Five leads leave a small motor through a window in its steel can. This part closes the window and holds the terminal board. Datum: the motor's rear face, can axis, leads toward +x.
- Can wall: radius 11.2 to 12. Window 12.8 wide, from 2.7 up to the open rim, which is at 18.3 here.
- Inside the wall there is room only above 12.9, outside radius 9.4.
- Board: 9.4 wide, 0.8 thick, from 4.0 to 17.2 up, inner face at x = 12.75. It is soldered to the coils' pins, three at 5.65 and three at 11.65 up, whose collars back it. This part goes on afterwards, from +x.
- Leads: five of 0.9 mm, from holes 16.2 up at 1.3 pitch. A 10 N pull must not drag on the pins.
- Both then go down into the can together.
- The front plate closes the top: underside 18.3 up, with a tongue 9.6 wide to x = 14.5.
- Nothing beyond x = 18; on the can's outside, at most 20 wide.
- Damp air, 5 to 60 °C.

The cover has to ride on the board first and grip the can afterwards, so it has two kinds of hold. Eight ribs in its pocket squeeze the board's edges by 0.04 mm a side, with ramps to lead it in. Grooves then slide down over the window's edges: hooks reach about 2 mm behind the wall, and a 15 mm skirt and two wings, 18.4 mm across, lie on its outside. The hooks start 13.2 mm up, where there is room for them.

I mould it in nylon, which is tough enough for thin hooks. The walls are 0.9 mm, but about 0.75 mm in the can's window and under the front plate, and the outer face is at x = 16.

The leads pass a slot of 5.6 × 1.1 mm. Just below them a rib of 7.4 × 0.55 mm stands against the board's outer face. With the hooks tight on the can's wall, a 10 N pull rocks the board against the pins' collars, and the rib bears 10 × 4.55/2.95 = 15 N, or 3.8 MPa. The hooks have 0.1 mm of play to the wall, so that they slide down behind it. With a rib of 1.55 mm, which only reaches the board, the board would have to come out by 0.12 mm before they bear, and 10 N bends it by only about 0.05 mm there. The pull would then drag on the upper three pins with 10 × 10.55/6 = 18 N, which the brief rules out. So the rib stands 1.75 mm from the end wall, 0.2 mm more. It sets the cover 0.12 mm further out than it is drawn, with the hooks tight on the wall, and cover and board take up the other 0.08 mm by bending. A recess at the top takes the front plate's tongue, which keeps the cover down.

The model, in FreeCAD:

```python
"""Lead cover. It is drawn where it sits on the motor, but for the 0.12 mm by which its rib sets it further out."""

import math
import FreeCAD as App
import Part
from FreeCAD import Vector

T = 0.8
CORNER_R = 0.4
PLAY = 0.1  # in notches and slots
LEAD_IN = 0.3
DRAFT = 0.75  # degrees
CAN_R = 12
CAN_H = 19
WINDOW_W = 12.8  # its edges lie under the cover's skirt
WINDOW_SILL = 2.6
LABEL_T = 0.1
BLOCK_X = (8.4, 11.3)
WRAP_L = 1.2  # of bare pin between the coil's terminal block, which ends at BLOCK_X[1], and the collar
TERMINAL_COLLAR = (1.4, 0.25)  # across and thick; the board seats on it
BOARD_T = 0.8
BOARD_W = 9.4
BOARD_SPAN = (4, 17.2)
COVER_X = 16
COVER_W = 13
COVER_WALL = 0.9
COVER_EDGE = 0.5
SKIRT_R = 13
SKIRT_W = 15
WING_TIP = (8.4, 9.2)
WING_SPAN = (4.4, 10.5)
HOOK_R = 10.3
HOOK_TIP = (6.8, 8.4)
HOOK_Z = 13.2
RIB = (7.4, 0.55)
RIB_Z = 14.6
RIB_REACH = 0.2  # past the board's face as drawn; it pushes the cover out until the hooks bear on the can's wall
GRIP_W = 0.6  # ribs that hold the cover on the board's edges
GRIP_ZS = (5.5, 15.5)  # on the side walls
GRIP_YS = (-3, 3)  # on floor and roof
GRIP_RAMP = 1
GRIP_SQUEEZE = 0.04  # a side
SLOT_W = 5.6
SLOT_H = 1.1
SLOT_Z = 16.5
TONGUE_W = 9.6
TONGUE_X = 14.5
CAN_Z = LABEL_T
TOP_Z = CAN_Z + CAN_H
FRONT_PLATE_Z = TOP_Z - T
COVER_Z = CAN_Z + WINDOW_SILL
COVER_SEAT_Z = FRONT_PLATE_Z - PLAY
COVER_ROOF_Z = FRONT_PLATE_Z - T
THROAT_W = WINDOW_W - 2 * PLAY  # of the lead cover, in the window
BOARD_X = BLOCK_X[1] + WRAP_L + TERMINAL_COLLAR[1]
NEAR = 0.01  # for picking edges and corners


def polygon(points):
    """A face with these corners."""
    return Part.Face(Part.makePolygon(points + points[:1]))


def rounded_outline(x, width, low, high, r):
    """A rectangle with round corners that lies across the x axis."""
    y = width / 2
    k = r * (1 - math.sqrt(0.5))
    curves = [
        Part.LineSegment(Vector(x, r - y, low), Vector(x, y - r, low)),
        Part.Arc(Vector(x, y - r, low), Vector(x, y - k, low + k), Vector(x, y, low + r)),
        Part.LineSegment(Vector(x, y, low + r), Vector(x, y, high - r)),
        Part.Arc(Vector(x, y, high - r), Vector(x, y - k, high - k), Vector(x, y - r, high)),
        Part.LineSegment(Vector(x, y - r, high), Vector(x, r - y, high)),
        Part.Arc(Vector(x, r - y, high), Vector(x, k - y, high - k), Vector(x, -y, high - r)),
        Part.LineSegment(Vector(x, -y, high - r), Vector(x, -y, low + r)),
        Part.Arc(Vector(x, -y, low + r), Vector(x, k - y, low + k), Vector(x, r - y, low)),
    ]
    return Part.Wire([c.toShape() for c in curves])


def spun(profile):
    """A profile of (r, z) corners, revolved about z."""
    return polygon([Vector(r, 0, z) for r, z in profile]).revolve(Vector(0, 0, 0), Vector(0, 0, 1), 360)


def cover_wedge(width, low, high, end):
    """A block with round corners from the hooks' tips to x = end, drafted for the cover's mould."""
    inset = (end - HOOK_TIP[0]) * math.tan(math.radians(DRAFT))
    return Part.makeLoft([
        rounded_outline(HOOK_TIP[0], width, low, high, COVER_EDGE),
        rounded_outline(end, width - 2 * inset, low + inset, high - inset, COVER_EDGE - inset),
    ], True, True)


def cover_envelope():
    return cover_wedge(SKIRT_W, COVER_Z, TOP_Z, COVER_X)


def cover_pocket():
    return cover_wedge(COVER_W - 2 * COVER_WALL, COVER_Z + COVER_WALL, COVER_ROOF_Z, COVER_X - COVER_WALL)


def cover_seat():
    """The recess in which the front plate and its tongue lie."""
    width = TONGUE_W + 2 * PLAY
    plate = Part.makeCylinder(CAN_R + PLAY, 2 * T, Vector(0, 0, COVER_SEAT_Z))
    tongue = Part.makeBox(TONGUE_X + PLAY, width, 2 * T, Vector(0, -width / 2, COVER_SEAT_Z))
    return plate.fuse(tongue).removeSplitter()


def clasp(inner_r, outer_r, tip, low, high):
    """Two strips that follow the can's wall from the skirt's edges to the corner tip."""
    h = high - low
    base = Vector(0, 0, low)
    strips = Part.makeCylinder(outer_r, h, base).cut(Part.makeCylinder(inner_r, h, base))
    strips = strips.common(Part.makeBox(CAN_R, 2 * tip[1], h, Vector(tip[0], -tip[1], low)))
    corners = []
    for e in strips.Edges:
        c = e.CenterOfMass
        if e.BoundBox.ZLength > h - NEAR and abs(math.hypot(c.x, c.y) - outer_r) < NEAR and abs(c.y) > NEAR:
            corners.append(e)
    strips = strips.makeFillet(COVER_EDGE, corners)
    gap = SKIRT_W - 2 * COVER_EDGE
    return strips.cut(Part.makeBox(3 * CAN_R, gap, h, Vector(-1.5 * CAN_R, -gap / 2, low)))


def wall_room():
    """The room for the can's wall on both sides of the cover's throat, with lead-ins under the skirt and the hooks."""
    inner, outer, low = CAN_R - T - PLAY, CAN_R + PLAY, COVER_Z - PLAY
    outside = [(0, low), (outer + LEAD_IN + PLAY, low), (outer, COVER_Z + LEAD_IN), (outer, TOP_Z)]
    inside = [(inner, TOP_Z), (inner, HOOK_Z + LEAD_IN), (inner - LEAD_IN, HOOK_Z), (0, HOOK_Z)]
    throat = Part.Face(rounded_outline(0, THROAT_W, COVER_Z, COVER_Z + CAN_H, COVER_EDGE))
    return spun(outside + inside).cut(throat.extrude(Vector(COVER_X, 0, 0)))


def wing_lead_in():
    r, z = CAN_R + PLAY, WING_SPAN[0]
    bevel = spun([(r - PLAY, z - PLAY), (r + LEAD_IN + PLAY, z - PLAY), (r - PLAY, z + LEAD_IN + PLAY)])
    return bevel.cut(Part.makeBox(3 * CAN_R, SKIRT_W, TOP_Z, Vector(-1.5 * CAN_R, -SKIRT_W / 2, 0)))


def board_grips():
    """Eight ribs in the pocket. Their ramps lead the board in, and they grip its edges."""
    start, end = BOARD_X - GRIP_RAMP, COVER_X - COVER_WALL
    low, high, half = BOARD_SPAN[0] + GRIP_SQUEEZE, BOARD_SPAN[1] - GRIP_SQUEEZE, BOARD_W / 2 - GRIP_SQUEEZE

    def rib(edge, way):
        wall = edge + way * (COVER_W - BOARD_W - COVER_WALL) / 2
        return [(start, wall), (start, edge + way * LEAD_IN), (BOARD_X, edge), (end, edge), (end, wall)]

    ribs = []
    for z in GRIP_ZS:
        for profile in (rib(half, 1), rib(-half, -1)):
            face = polygon([Vector(px, py, z - GRIP_W / 2) for px, py in profile])
            ribs.append(face.extrude(Vector(0, 0, GRIP_W)))
    for y in GRIP_YS:
        for profile in (rib(high, 1), rib(low, -1)):
            face = polygon([Vector(px, y - GRIP_W / 2, pz) for px, pz in profile])
            ribs.append(face.extrude(Vector(0, GRIP_W, 0)))
    return Part.makeCompound(ribs)


half, lean = COVER_W / 2, (COVER_X - HOOK_R) * math.tan(math.radians(DRAFT))

# The box, and the skirt that covers the can's window
box = polygon([
    Vector(HOOK_R, -half, 0),
    Vector(COVER_X, lean - half, 0),
    Vector(COVER_X, half - lean, 0),
    Vector(HOOK_R, half, 0),
]).extrude(Vector(0, 0, TOP_Z))
cover = Part.makeCylinder(SKIRT_R, TOP_Z).fuse(box).removeSplitter()
corners = [e for e in cover.Edges
           if e.BoundBox.ZLength > TOP_Z - NEAR and 0 < e.CenterOfMass.x < COVER_X - NEAR]
cover = cover.makeFillet(COVER_EDGE, corners)
cover = cover.cut(Part.makeCylinder(HOOK_R, TOP_Z))
cover = cover.common(cover_envelope()).removeSplitter()

# Outer edges of floor and roof, and all edges of the box's end
outer = []
for e in cover.Edges:
    c = e.CenterOfMass
    level = e.BoundBox.ZLength < COVER_EDGE / 2
    if math.hypot(c.x, c.y) > SKIRT_R - NEAR and (level or c.x > COVER_X - NEAR):
        outer.append(e)
cover = cover.makeFillet(COVER_EDGE, outer)
cover = cover.cut(Part.makeCylinder(CAN_R - T, HOOK_Z))

# Skirt and wings lie on the outside of the can's wall, hooks on its inside
cover = cover.fuse(clasp(CAN_R + PLAY, SKIRT_R, WING_TIP, *WING_SPAN)).removeSplitter()
cover = cover.fuse(clasp(HOOK_R, CAN_R - T - PLAY, HOOK_TIP, HOOK_Z, COVER_SEAT_Z)).removeSplitter()
cover = cover.cut(wall_room()).cut(wing_lead_in())
cover = cover.cut(cover_pocket().cut(board_grips())).cut(cover_seat())

# A rib just below the leads is the board's stop, and bears it when they are pulled
rib_x = BOARD_X + BOARD_T - RIB_REACH
cover = cover.fuse(Part.makeBox(COVER_X - COVER_WALL - rib_x, RIB[0], RIB[1],
                                Vector(rib_x, -RIB[0] / 2, RIB_Z - RIB[1] / 2)))

# Slot for the leads
slot = Part.Face(rounded_outline(COVER_X, SLOT_W, SLOT_Z - SLOT_H / 2, SLOT_Z + SLOT_H / 2, CORNER_R))
cover = cover.cut(slot.extrude(Vector(-COVER_WALL, 0, 0)))

result = cover.removeSplitter()
Part.show(result)
```
